One bush has to serve two places in a hand-cranked toy. Each toy takes three, so 300,000 a year.

As a pulley's axle:
- Two handle arms have outer faces 25 mm apart and inner faces 16 mm apart, with holes of 11.2 to 11.3 mm.
- A pulley with an 18 mm groove root turns between them; its bore can be made to suit.
- An M5 nylon bolt with an 8.5 mm head runs through everything and must come tight without pinching arms or pulley.
- The wire loads the pulley with up to 160 N. Its friction adds to the finger force, so keep it low.

As a crank knob's axle:
- The bush stands on a flat crank under an M5 bolt and must keep the knob on. The knob is bored to suit, and a hand pushes it with up to 30 N.

No lubricant.

Acetal runs dry against other plastics, and a stepped round shape moulds well, so this is an acetal moulding.

Two bushes enter the arms from outside and meet in the middle. Each is 12.5 mm long under its collar, half of the 25 mm over the arms. The bolt therefore tightens bush against bush, and the pulley stays free.

The first 4.5 mm is 11 mm in diameter and fills the arm's hole. The rest steps down to an 8.5 mm journal, no thicker than the bolt's head: the smaller the journal against the 18 mm groove, the less friction the finger feels. Over about 14 mm of pulley bore, 160 N is 160 / (8.5 × 14) = 1.3 MPa.

The 13 mm collar, 2.5 mm thick, lies against the arm's outside. On the crank the same collar keeps the knob on. The bore is 5.3 mm at the collar and opens slightly for draft.

The model, in CadQuery:

```python
"""Collar bush. Two of these are the pulley's axle: they meet end to end, and the bolt comes tight on them. A third is the knob's. The collar stands on z = 0."""

import cadquery as cq

BOLT_HOLE = 5.3
PLAY = 0.3  # here the fillet radius where the journal meets the step
BRACKET_TOP = 12.5
ARM_UNDER = 8
BUSH_D = 11
JOURNAL_D = 8.5
COLLAR_D, COLLAR_T = 13, 2.5

length, hole, step = BRACKET_TOP, BOLT_HOLE / 2, ARM_UNDER - BRACKET_TOP
reach = JOURNAL_D / 2 + PLAY
bush = (
    cq.Workplane("XZ")
    .polyline([
        (hole, COLLAR_T), (hole + 0.14, -length), (JOURNAL_D / 2 - 0.4, -length), (JOURNAL_D / 2 - 0.07, 0.3 - length), (JOURNAL_D / 2, step),
        (BUSH_D / 2 - 0.35, step), (BUSH_D / 2 - 0.04, step + 0.3), (BUSH_D / 2, 0),
        (COLLAR_D / 2, 0), (COLLAR_D / 2, COLLAR_T - 0.4), (COLLAR_D / 2 - 0.4, COLLAR_T),
    ])
    .close()
    .revolve(360, (0, 0), (0, 1))
    .edges(cq.selectors.BoxSelector((-reach, -reach, step - 0.1), (reach, reach, step + 0.1), boundingbox=True))
    .fillet(PLAY)
)

result = bush
```
